Two of these, one at each side, carry the lid of a hot plate on its pivot and stop it at 105°, and 600 are needed a year. From the pivot axis with the lid shut, the lid's 1 mm stainless side wall begins 9.2 mm forward, its lower edge is 3 mm down and its top fold starts 20 mm up, with a 3.2 mm gap between that wall and the rear one; the tray's wall stands 8 mm forward, from 3 mm down. Bronze bushes with 9 mm spigots 1.3 mm long and 13 mm flanges enter from both faces at the pivot, a fixed 6 mm stop pin lies 16 mm from it, 15.5 mm back and 4.1 mm down, and a 30 N push at the open lid's edge, 278 mm out, makes 9 N m with its weight, perhaps all on one arm, above 100 °C.

A flat plate can do all of this, and one outline serves both sides, so it is laser cut from stainless 304 and spot welded to the lid's wall.

At 3 mm thick it fits the 3.2 mm gap, and the two spigots, 2.6 mm together, don't meet inside it. The plate is 22 mm high and stays 0.5 mm above the lid's lower edge, so the lid rests on its own walls, and 0.5 mm below the fold. Of its 90 mm length, 82 mm lies on the side wall to spread the 9 N m over the welds.

The eye is 15 mm across: it backs the 13 mm flanges, and its radius stays short of the tray's wall. Its hole is 9.2 mm, so the bushes go in by hand.

A round notch, 1.5 mm deep, seats on the stop pin with 9 / 0.016 = 560 N. Spread over 5.3 x 3 mm, that is 35 MPa. Radii of 3 mm ease the corners where eye and plate meet.

The model, in OpenSCAD:

```openscad
// Hinge arm. About the pivot; the notch above it seats on the stop pin.

$fn = 96;

PLAY = 0.2;
PIVOT = [8, 3];
STOP_R = 16;
ARM_L = 90;
ARM_H = 22;
ARM_T = 3;
KNUCKLE_R = 7.5;
PIN_D = 6;
BUSH_D = 9;
FILLET_R = 3;

module outline() {
    difference() {
        // fillets where the knuckle meets the arm
        offset(r = -FILLET_R) offset(delta = FILLET_R) union() {
            translate([-PIN_D / 4 - ARM_L, 0.5 - PIVOT[1]])
                square([ARM_L, ARM_H]);
            circle(KNUCKLE_R);
        }
        circle((BUSH_D + PLAY) / 2);
        translate([PLAY / 2, STOP_R])
            circle((PIN_D + PLAY) / 2);
    }
}

linear_extrude(ARM_T) outline();
```
